Rotor vibration at 145 Hz would blur the video of a small drone, so its 11 g camera unit hangs from the nose on four of these pieces, set at the corners of a 26 x 13.5 mm rectangle about its centre of mass. Each joins two level plates, both 1.2 mm thick with a 3 mm hole, whose facing sides are 4 mm apart. It must go in by hand without other fixings, hold the camera up through hard landings, and work outdoors in dry weather; the yearly need is 240,000.

To pass only about a tenth of the vibration, the camera should swing at less than a third of 145 Hz. At 45 Hz that means 0.011 kg x (2π x 45)² = 880 N/m, or 220 N/m for each damper. A solid rubber post 4 mm long would be far too stiff.

So the damper is a flat hollow ball, 6.8 mm across and 3 mm high with 0.5 mm walls, in silicone of 30 Shore A. I estimate 45 Hz upright and 34 Hz sideways, still to be tested.

Above and below, a 3 mm neck fills the plate's hole and a 4 mm head locks behind it. The head tapers, so it can be pulled through. A 2 mm bore runs from end to end and lets the heads squeeze together on the way.

The piece is pressed in a mould parted along its axis. It stretches nearly threefold as it is stripped off the core's bulb, which soft silicone allows.

The model, in CadQuery:

```python
"""Damper. A hollow ball of 30 Shore A between two necks; a head lies behind the camera unit's plate and behind the nose's.
Four carry the camera at an estimated 45 Hz upright and 34 Hz sideways, against the rotors' 145 Hz"""

import cadquery as cq

WALL = 1.2
DAMPER_NECK, DAMPER_H, DAMPER_BALL, DAMPER_WALL = 3, 4, (6.8, 3), 0.5


def ball(radius, half_height):
    """A flattened ball about the origin, its rims rounded almost to the middle."""
    return cq.Workplane("XY").cylinder(2 * half_height, radius).edges("%CIRCLE").fillet(half_height - 0.05)


neck, end, r, top = DAMPER_NECK / 2, DAMPER_H / 2, DAMPER_BALL[0] / 2, DAMPER_BALL[1] / 2
bore, head = neck - DAMPER_WALL, end + WALL
upper = [(neck + 0.4, end), (neck, end), (neck, head), (neck + 0.5, head), (neck + 0.5, head + 0.3),
         (neck - 0.1, head + 1.1), (0, head + 1.1)]
necks = (
    cq.Workplane("XZ")
    .polyline([*upper, *[(x, -z) for x, z in upper[::-1]]])
    .close()
    .revolve(360, (0, 0, 0), (0, 1, 0))
)

result = (
    necks
    .union(ball(r, top))
    .cut(ball(r - DAMPER_WALL, top - DAMPER_WALL))
    .faces(">Z")
    .workplane(origin=(0, 0, 0))
    .hole(2 * bore)
)
```
